A parallel gripper needs two fingers that press on objects with 40 N each, 50 at most, and can pinch a thin card at their tips; that makes 600 fingers a year. Each stands on a flat seat 40 mm wide and 26 deep, with two clearance holes for M3 screws from below, 15.5 mm to each side of the middle and 1 mm outward of it. The rubber that touches the object is 1.5 mm thick, and its face must lie 16 mm inward of the seat's middle. Objects are gripped up to 65 mm or more above the seat and weigh up to 1.2 kg. Schools will drop things on the fingers and may want other shapes later.

Bending falls toward the tip, so the finger is a wedge: 74 mm tall, 40 wide and 25 thick at the seat, 17 wide and less than 5 thick at the tip. Powder-printed PA12 is tough, needs no tool and makes a new shape easy.

Deep pockets in both sides leave a 3 mm web between the gripping wall and a 2.5 mm back, and save weight where stress is low. Just above the pockets' floor the back thins to about 1.6 mm, some 37 mm² in section and 24 mm from the gripping wall. There 50 N at the tip press it with 50 × 61 / 24 / 37 = 3.4 MPa, which PA12 bears easily. The lowest 10 mm stays solid for two threaded inserts, in holes 7 mm deep. With 50 N at the tip the finger tips about the seat's outer edge, 12 mm from the screws: 50 × 74 / 12 / 2 = 154 N an insert.

The rubber lies in a recess 1 mm deep and stands 0.5 mm proud, so its edges can't peel easily. The recess runs out at the tip, where a card is pinched. Below the rubber the wall is bevelled back onto the seat.

The part in CadQuery (millimetres):

```python
"""Finger."""

import cadquery as cq

SEAT_W = 20
FINGER_SCREW_X = 15.5
FINGER_SCREW_Y = -1
FINGER_IN = 16  # from the seat's middle to the rubber's face
FINGER_EDGE = 0.8  # the bevel behind its tip
FINGER_ROWS = [(0, 20, 27, 11, 29), (14, 18.8, 21, 10.5, 27), (38, 15, 13.5, 9.5, 20), (60, 11.2, 7.5, 8.5, 11.5), (74, 8.5, 4, 7.5, 5)]
FINGER_ROOT, FINGER_FACE, FINGER_BACK, FINGER_WEB, FINGER_HEEL = 10, 4, 2.5, 3, 4  # what its two side pockets leave; the bevel under the pad
PAD_FROM = 14
PAD_TO = FINGER_ROWS[-1][0]
PAD_T = 1.5
PAD_PROUD = 0.5
PAD_HALF = (16.5, 7.3)
FINGER_SEATS = [(x * FINGER_SCREW_X, FINGER_SCREW_Y) for x in (-1, 1)]


def side(y):
    """The xz plane at y; its normal points to -y."""
    return cq.Workplane("XZ", origin=(0, y, 0))


def pad_outline(low, high, grow=0):
    """In the gripping face: across the finger, and up from the seat."""
    half = lambda z: PAD_HALF[0] + (PAD_HALF[1] - PAD_HALF[0]) * (z - PAD_FROM) / (PAD_TO - PAD_FROM) + grow
    return [(-half(low), low - grow), (half(low), low - grow), (half(high), high + grow), (-half(high), high + grow)]


GRIP_Y = FINGER_IN - PAD_PROUD

rows = []
for z, half, flank, ridge, thick in FINGER_ROWS:
    points = [(half, GRIP_Y), (-half, GRIP_Y), (-half, GRIP_Y - flank), (-ridge, GRIP_Y - thick), (ridge, GRIP_Y - thick), (half, GRIP_Y - flank)]
    rows.append(cq.Wire.makePolygon([cq.Vector(x, y, z) for x, y in points], close=True))
part = cq.Workplane(obj=cq.Solid.makeLoft(rows))
part = part.faces(">Z").edges().filter(lambda e: e.Center().y < GRIP_Y - FINGER_ROWS[-1][2]).chamfer(FINGER_EDGE)

part = part.cut(side(FINGER_IN - PAD_T).polyline(pad_outline(PAD_FROM, PAD_TO, 0.2)).close().extrude(-PAD_T))
part = part.cut(cq.Workplane("XY").pushPoints(FINGER_SEATS).circle(4 / 2).extrude(7))
part = part.cut(
    cq.Workplane("YZ")
    .polyline([(GRIP_Y, 0), (GRIP_Y, PAD_FROM - 1), (GRIP_Y - FINGER_HEEL, 0)])
    .close()
    .extrude(SEAT_W, both=True)
)

back = [(GRIP_Y + FINGER_BACK - thick, max(z, FINGER_ROOT)) for z, *_, thick in FINGER_ROWS if z != FINGER_ROWS[1][0]]
pocket = (
    cq.Sketch()
    .polygon([(GRIP_Y, FINGER_ROOT), *back[::-1], (GRIP_Y, FINGER_ROOT)])
    .push([(GRIP_Y, PAD_TO)])
    .rect(2 * FINGER_FACE, 2 * PAD_TO, mode="s")
    .reset()
    .vertices("<Y")
    .fillet(2)
    .reset()
)
for way in (-1, 1):
    part = part.cut(cq.Workplane("YZ", origin=(way * FINGER_WEB / 2, 0, 0)).placeSketch(pocket).extrude(way * SEAT_W))

result = part
```
